This part seals a robot's electronics box to IP67 and carries its brake-release panel; 1,000 are made a year. From the lower rear screw, x forward and z up in mm, fifteen tapped M6 holes follow the corners (0, 0), (224, 0), (224, 182), (129, 241), (69, 241) and (0, 71), with 4, 3, 2, 1, 3 and 2 equal spaces on successive sides, on a rim about 20 wide that reaches 10 outside this line and carries a gasket to be squeezed by 0.3. A circuit board centred at (103, 165) hangs on four M3 screws at ±30, ±43 from there, a finger guard takes M3 screws at 0, ±13, six button boots for 8 mm holes sit at x ±12 and z -26, 0 and 26, and a battery holder with an M40 thread passes at (171, 148).

Sealing decides the thickness. If the gasket pushes back with about 1 MPa over 20 mm, the sheet carries 20 N/mm between screws up to 61 mm apart. A 3 mm steel strip then bows 20 x 61⁴ / (384 x 206,000 x 45) = 0.08 mm, against 0.3 mm of squeeze. At 2 mm it would bow 0.26 mm and nearly lose the seal.

I cut it flat from S235 by laser, because one pass makes the six-sided outline and every opening. It is then tumbled and painted. The edge stays 1 mm inside the rim.

The holes are 6.6 mm for the rim screws, 3.4 mm for the six M3 screws, 8 mm for the boots and 40.5 mm for the battery holder. All are plain. The gasket seals round the rim screws, and the boots and the sealing washers close the small holes inside it. The battery holder's nut only clamps: water can creep through the 40.5 mm hole and along the thread. A flat rubber ring, 41 x 50 x 1 mm, must therefore go under the holder's 50 mm outer flange, or the box is not sealed to IP67.

The part in FreeCAD (millimetres):

```python
"""Board cover. Here x is forward and y is up; the lower rear rim screw is at (1, 368), and z = 0 is the outer face."""

import math
import FreeCAD as App
import Part
from FreeCAD import Vector


def polar(radius, angle, centre=(0, 0)):
    return (centre[0] + radius * math.cos(math.radians(angle)), centre[1] + radius * math.sin(math.radians(angle)))


def bearing_to(a, b):
    return math.degrees(math.atan2(b[1] - a[1], b[0] - a[0]))


def ring_of(corners, pitch):
    """Places at the corners of an outline and evenly along its sides, at most a pitch apart."""
    sides = [(a, bearing_to(a, b), math.dist(a, b), math.ceil(math.dist(a, b) / pitch)) for a, b in zip(corners, corners[1:] + corners[:1])]
    return [polar(length * k / count, angle, start) for start, angle, length, count in sides for k in range(count)]


def shifted(places, by):
    return [(u + by[0], v + by[1]) for u, v in places]


LID_T = 3
CLEAR = {3: 3.4, 4: 4.5, 5: 5.5, 6: 6.6, 8: 9, 10: 11, 12: 13.5, 16: 17.5}
BOARD_LID = [(4, 372, 14), (222, 372, 14), (222, 548, 14), (128, 606, 14), (72, 606, 14), (4, 438, 14)]
BRAKE_AT = (104, 533)
BRAKE_SIZE = (70, 96)
BRAKE_HOLES = [(u * (BRAKE_SIZE[0] / 2 - 5), v * (BRAKE_SIZE[1] / 2 - 5)) for u in (-1, 1) for v in (-1, 1)]
BUTTONS = [(u, v) for u in (-12, 12) for v in (-26, 0, 26)]
BATTERY_AT = (172, 516)
BATTERY_HOLE = 40.5
BOOT_HOLE = 8
BOARD_LID_PITCH = 65  # so that the sheet squeezes its gasket all round
BOARD_LID_BOLTS = ring_of([(1, 368), (225, 368), (225, 550), (130, 609), (70, 609), (1, 439)], BOARD_LID_PITCH)
PANEL_BOLTS = shifted(BRAKE_HOLES, BRAKE_AT)
GUARD_BOLTS = shifted([(0, -13), (0, 13)], BRAKE_AT)


def belt(discs, grow=0):
    """Start, middle and end of each arc of a belt laid anticlockwise round the discs."""
    discs = [(u, v, r + grow) for u, v, r in discs]
    normals = [bearing_to(a, b) - math.degrees(math.acos((a[2] - b[2]) / math.dist(a[:2], b[:2]))) for a, b in zip(discs, discs[1:] + discs[:1])]
    return [[polar(d[2], a + f * ((b - a) % 360), d) for f in (0, 0.5, 1)] for d, a, b in zip(discs, normals[-1:] + normals, normals)]


def outline(discs, grow=0):
    """A face bounded by arcs, with straight lines between them."""
    arcs = [[Vector(u, v, 0) for u, v in arc] for arc in belt(discs, grow)]
    edges = []
    for arc, following in zip(arcs, arcs[1:] + arcs[:1]):
        edges.append(Part.Arc(*arc).toShape())
        edges.append(Part.LineSegment(arc[-1], following[0]).toShape())
    return Part.Face(Part.Wire(edges))


def flat(sketch, thick, holes):
    """A flat piece with round holes [(places, d)]."""
    drills = [Part.makeCylinder(d / 2, thick + 2, Vector(u, v, -1)) for places, d in holes for u, v in places]
    return sketch.extrude(Vector(0, 0, thick)).cut(drills)


cover = flat(outline(BOARD_LID, -1), LID_T, [(BOARD_LID_BOLTS, CLEAR[6]), (PANEL_BOLTS + GUARD_BOLTS, CLEAR[3]), (shifted(BUTTONS, BRAKE_AT), BOOT_HOLE), ([BATTERY_AT], BATTERY_HOLE)])

result = cover
Part.show(result)
```
